- Turns a rack turntable by 90° and keeps it from lifting out of its slide ring.
- Datum: the turntable's axis, z from the deck's top.
- Turntable underside at z = -7.2. Slide ring above: bore 168, lower face at z = -7.
- Deck underside at z = -9, with a recess of 188 diameter up to z = -7. Fixed glass at z = -17.
- Pinion: module 1, 20 teeth, axis at radius 106; 0.55 N m at most on the turntable.
- Lock: a radial 3 mm bolt at 40° and z = -9.4 reaches in to radius 90.5, and takes 24 N sideways at 0° and 90°.
- Stop: a 3 mm pin in the deck, at 180°, radius 92, down to z = -11; travel from -1.5° to 91.5°.
- Two Hall switches at radius 97.5, at 5° and -5°, report the ends.
- A camera looks up through 78 x 114 mm, and through a strip 66 wide out to y = 77.
- The rack stands on locators on the turntable. Their four M3 screws, at x = ±49 and y = ±30, come down through it and end at z = -7, give or take 0.3.
- Splashes. 150 a year.

The pinion's position fixes the gear: 2 x 106 - 20 = 192 teeth. At 0.55 N m a tooth carries 0.55 / 0.096 = 6 N, which acetal bears dry and wet. The disc is milled on both sides and then hobbed.

The teeth are 4 thick and lie 1.5 above the glass. Above them a hub of 187 diameter fills the deck's recess. It reaches under the slide ring with 0.2 play, and so keeps the turntable down. Its radius of 93.5 is smaller than the teeth's root, 94.75, so the hob runs out over it.

The hub also holds the rest: two notches 3.1 wide for the bolt, an arc slot for the stop pin, and two magnets at radius 90. The stops lie 1.5° beyond the notches, so the bolt always passes over its notch. Four countersunk M3 screws and two dowels join it to the turntable.

The part in build123d (millimetres):

```python
"""Ring gear."""

import math
from typing import NamedTuple
from build123d import *

UP = (0, 0, 1)
DOWN = (0, 0, -1)
CUT = Mode.SUBTRACT
CLEARANCE = {2: 2.4, 2.5: 2.9, 3: 3.4, 4: 4.5, 5: 5.5, 6: 6.6, 8: 9}
COUNTERBORE = {3: 6.5, 4: 8, 5: 10, 8: 14}
CAP = "ISO4762"
SUNK = "ISO10642"
DOWEL_LEAD_IN = 0.3  # chamfer at the mouth of a dowel's hole


class Screws(NamedTuple):
    """A set of like screws: where their heads bear, which way they point, and the thickness that they clamp."""
    d: float
    length: float
    seats: list
    way: tuple
    grip: float
    head: str = CAP


class Dowels(NamedTuple):
    """A set of like dowels: where they cross the joint, which way they are pressed in, and how deep."""
    d: float
    length: float
    seats: list
    way: tuple
    deep: float


def grid(xs, ys, zs):
    return [(x, y, z) for x in xs for y in ys for z in zs]


def about(middle, span):
    return middle - span / 2, middle + span / 2


def polar(r, angle):
    return r * math.cos(math.radians(angle)), r * math.sin(math.radians(angle))


TABLE_TOP = -1.5
WINDOW = (78, 114)
LABEL_WINDOW = (66, 77)  # width and reach of the strip through which the camera looks past the rack
RING_Z = (-7, -4)
GEAR_TEETH = 192
GEAR_MODULE = 1
GEAR_BACKLASH = 0.1
GEAR_Z = (-15.5, -11.5)
GEAR_HUB_R, GEAR_HUB_TOP = 93.5, RING_Z[0] - 0.2  # the gear's hub keeps the turntable down
GEAR_SCREWS = Screws(3, 14, grid(about(0, 120), about(0, 44), GEAR_Z[:1]), UP, GEAR_HUB_TOP - GEAR_Z[0], SUNK)
GEAR_DOWELS = Dowels(4, 8, grid(about(0, 124), [0], [GEAR_HUB_TOP]), UP, 4)
QUARTER = 90
OVERTRAVEL = 1.5
STOP_R = 92
TURN_RANGE = (-OVERTRAVEL, QUARTER + OVERTRAVEL)  # the stops lie 2.4 beyond the bolt's notches, so that it always finds them
STOP_DOWELS = Dowels(3, 8, [(-STOP_R, 0, RING_Z[0])], UP, 4)
HALL_ANGLE = 5
MAGNET_R = 90
LOCK_ANGLE = 40
BOLT_D = 3
BOLT_TIP_R = 90.5
LOCATOR_RAIL = 4.5
RACK_Z = TABLE_TOP + LOCATOR_RAIL  # the rack stands on the locators' rails
LOCATOR_SCREWS = Screws(3, 10, grid(about(0, 98), about(0, 60), [RACK_Z]), DOWN, LOCATOR_RAIL, SUNK)


def block(x, y, z, r=0, along=Axis.Z, mode=Mode.ADD):
    """A block between the given limits, its edges along one axis rounded."""
    solid = Solid.make_box(x[1] - x[0], y[1] - y[0], z[1] - z[0], Plane((x[0], y[0], z[0])))
    add(solid.fillet(r, solid.edges().filter_by(along)) if r else solid, mode=mode)


def rounds(d, points, way, length, mode=Mode.ADD, end_d=None):
    """Cylinders, or cones, that start at the points."""
    planes = [Plane(p, z_dir=way) for p in points]
    add([Solid.make_cylinder(d / 2, length, p) if end_d is None else Solid.make_cone(d / 2, end_d / 2, length, p) for p in planes], mode=mode)


def holes(d, points, way, depth, lead_in=0):
    rounds(d, points, way, depth, CUT)
    if lead_in:
        rounds(d + 2 * lead_in, points, way, lead_in, CUT, d)


def against(way):
    return tuple(-v for v in way)


def clear(screws, sink=0):
    """Clearance holes, countersunk for sunk heads; sink: the depth of a counterbore."""
    holes(CLEARANCE[screws.d], screws.seats, screws.way, screws.grip)
    if screws.head == SUNK:
        rounds(2.25 * screws.d, screws.seats, screws.way, 0.625 * screws.d, CUT, screws.d)
    if sink:
        holes(COUNTERBORE[screws.d], screws.seats, against(screws.way), sink)


def dowel_holes(dowels, through=0):
    """Reamed holes in the piece that the dowels locate."""
    holes(dowels.d, dowels.seats, against(dowels.way), through or dowels.length - dowels.deep + 1, DOWEL_LEAD_IN)


def plane_at(axis, value):
    """The sketch plane across an axis: (y, z) across x, (x, z) across y; it extrudes toward +x, -y or +z."""
    return {"x": Plane.YZ.offset(value), "y": Plane.XZ.offset(-value), "z": Plane.XY.offset(value)}[axis]


def arc_slot(plane, r, width, start, sweep, pin_d, depth):
    """The slot in which a stop pin swings: the pin meets its ends at start and start + sweep."""
    short = math.degrees((width - pin_d) / 2 / r)
    a, b, m = start + short, start + sweep - short, start + sweep / 2
    arcs = [[polar(r + width / 2, t) for t in (a, m, b)], [polar(r - width / 2, t) for t in (b, m, a)]]
    tips = [Vector(polar(r, b)) + Vector(polar(width / 2, b + 90)), Vector(polar(r, a)) + Vector(polar(width / 2, a - 90))]
    edges = [arcs[0], [arcs[0][2], tips[0], arcs[1][0]], arcs[1], [arcs[1][2], tips[1], arcs[0][0]]]
    extrude(plane * Face(Wire([Edge.make_three_point_arc(*e) for e in edges])), depth, dir=plane.z_dir, mode=CUT)


def gear_face(module, teeth, backlash):
    """An involute gear of 20 degrees, with a tooth on +x."""
    pitch = module * teeth / 2
    base, tip, root = pitch * math.cos(math.radians(20)), pitch + module, pitch - 1.25 * module
    involute = lambda r: math.sqrt(max(r * r / base ** 2 - 1, 0)) - math.acos(min(base / r, 1))
    half = lambda r: math.degrees((math.pi * module / 2 - backlash) / (2 * pitch) + involute(pitch) - involute(r))
    start, edges = max(base, root), []
    for k in range(teeth):
        a, flank = 360 * k / teeth, (start, (start + tip) / 2, tip)
        edges += [Edge.make_three_point_arc(*[polar(r, a + s * half(r)) for r in flank]) for s in (-1, 1)]
        edges += [Edge.make_line(polar(tip, a - half(tip)), polar(tip, a + half(tip))), Edge.make_line(polar(root, a + half(root)), polar(root, a + 360 / teeth - half(root)))]
        if root < base:
            edges += [Edge.make_line(polar(root, a + s * half(root)), polar(base, a + s * half(base))) for s in (-1, 1)]
    return Face(Wire(edges))


MAGNETS = [(*polar(MAGNET_R, angle), GEAR_HUB_TOP) for angle in (HALL_ANGLE, -HALL_ANGLE - QUARTER)]


def reading_window():
    block(about(0, WINDOW[0]), about(0, WINDOW[1]), (GEAR_Z[0], 0), 7, mode=CUT)
    block(about(0, LABEL_WINDOW[0]), (0, LABEL_WINDOW[1]), (GEAR_Z[0], 0), 7, mode=CUT)


with BuildPart() as gear:
    extrude(plane_at("z", GEAR_Z[0]) * gear_face(GEAR_MODULE, GEAR_TEETH, GEAR_BACKLASH), GEAR_Z[1] - GEAR_Z[0], dir=UP)
    rounds(2 * GEAR_HUB_R, [(0, 0, GEAR_Z[1])], UP, GEAR_HUB_TOP - GEAR_Z[1])
    reading_window()
    arc_slot(plane_at("z", GEAR_Z[1]), STOP_R, 4.4, 180 - TURN_RANGE[1], TURN_RANGE[1] - TURN_RANGE[0], STOP_DOWELS.d, GEAR_HUB_TOP - GEAR_Z[1])
    with BuildSketch(plane_at("z", GEAR_Z[1])):  # notches for the bolt
        with PolarLocations(GEAR_HUB_R, 2, LOCK_ANGLE - QUARTER, QUARTER, endpoint=True):
            SlotOverall(2 * (GEAR_HUB_R - BOLT_TIP_R + 2), BOLT_D + 0.1)
    extrude(amount=GEAR_HUB_TOP - GEAR_Z[1], mode=CUT)
    holes(3.9, MAGNETS, DOWN, 2)
    clear(GEAR_SCREWS)
    holes(CLEARANCE[LOCATOR_SCREWS.d], [(x, y, GEAR_HUB_TOP) for x, y, _ in LOCATOR_SCREWS.seats], DOWN, GEAR_HUB_TOP - GEAR_Z[0])  # room for the tips of the locators' screws
    dowel_holes(GEAR_DOWELS, GEAR_HUB_TOP - GEAR_Z[0])

result = gear.part
```
